We need the lever that lets a switch handle charge a spring toggle and then lets the toggle run ahead of the hand. Datum is the shaft axis, seen from the front with the handle at ON; the handle turns 90° anticlockwise to OFF.

The shaft drives the part through a 17 mm square, flats upright, its two upper corners cut off by 4.25 mm. The toggle's 8 mm knee pin circles at 54 mm radius and stands 28° left of straight down. The part must turn 30° before it pushes the pin, and likewise on the way back. The pin reaches 4.3 mm into the 5.6 mm space between the cam behind and the bush flange in front.

The part carries a 6 mm return pin at 27 mm radius, 45° right of straight up. An 8 mm lock bolt, 18 mm straight below the axis and turning with the handle, must be able to enter from the front.

Torque is 46 Nm, and the released pin strikes the part. Cover walls stand 60 mm to either side. 2,000 a year.

Everything this lever does lies in one plane, so it is a flat plate, laser cut from 5 mm C45. That leaves 0.6 mm of play in the 5.6 mm space.

The lost motion is an arc slot at 54 mm radius, 8.6 mm wide, with ends placed so that the 8 mm pin travels exactly 30°. At the slot's end the pin carries 46,000 / 54 = 850 N, and after dead centre it strikes the opposite end. C45 is chosen because the zone round the slot can be induction hardened to 50 HRC; the rest stays tough. The thinnest wall outside the slot is 4.9 mm.

The bore is a 17.3 mm square with the same two corners cut off as the shaft, so the plate cannot be fitted a quarter turn out. The return pin's hole is reamed to 5.97 mm for a press fit. The lock hole is 9 mm, which gives the 8 mm bolt 0.5 mm all round, and 4.8 mm of steel remains between it and the square. The outline is simply drawn tight round these features.

CAD program (build123d, mm):

```python
"""Driver, seen from the front and drawn half way through its turn: 45° anticlockwise from where it stands at ON."""

from math import cos, degrees, radians, sin
from build123d import *

GAP = 0.3
TURN = 90
ON_ANGLE = -28
OFF_ANGLE = 32
CRANK = 54
PIN_D = 8
THROW = OFF_ANGLE - ON_ANGLE
IDLE = TURN - THROW
LINK_T = 5
TIGHT = 0.03
DRIVER_SQUARE = 17
CAM_EYE = 11
RETURN_R = 27
RETURN_PIN = 6
SLOT_PLAY = 0.3
LOCK_R = 18
LOCK_D = 8
CUT = Mode.SUBTRACT


def polar(r, angle):
    return r * cos(radians(angle)), r * sin(radians(angle))


def pin_slot(start, angle):
    """The arc in which the knee pin swings through angle, from end to end; start counts from below the shaft."""
    short = degrees(SLOT_PLAY / CRANK)
    with BuildSketch() as slot:
        with BuildLine(mode=Mode.PRIVATE) as path:
            CenterArc((0, 0), CRANK, start - 90 + short, angle - 2 * short)
        SlotArc(path.edge(), PIN_D + 2 * SLOT_PLAY)
    return slot.sketch


def keyed_square(flats):
    """Its two upper corners are cut off, so that what sits on it cannot go on a quarter or half turn out."""
    half = [(flats / 2, -flats / 2), (flats / 2, flats / 4), (flats / 4, flats / 2)]
    return [*half, *[(-x, y) for x, y in half[::-1]]]


start = ON_ANGLE + TURN / 2 - IDLE
with BuildPart() as driver:
    with BuildSketch():
        Circle(19)
        with Locations((0, RETURN_R), polar(LOCK_R, -TURN / 2)):
            Circle(10)
        with Locations(polar(CRANK, start - 90), polar(CRANK, start - 90 + IDLE)):
            Circle(CAM_EYE)
        make_hull()
        add(pin_slot(start, IDLE), mode=CUT)  # lets the toggle fly ahead of the hand
        Polygon(*keyed_square(DRIVER_SQUARE + GAP), align=None, rotation=TURN / 2, mode=CUT)
        with Locations(polar(LOCK_R, -TURN / 2)):
            Circle(LOCK_D / 2 + 0.5, mode=CUT)  # the lock bolt enters here
        with Locations((0, RETURN_R)):
            Circle((RETURN_PIN - TIGHT) / 2, mode=CUT)
    extrude(amount=LINK_T)

result = driver.part
```
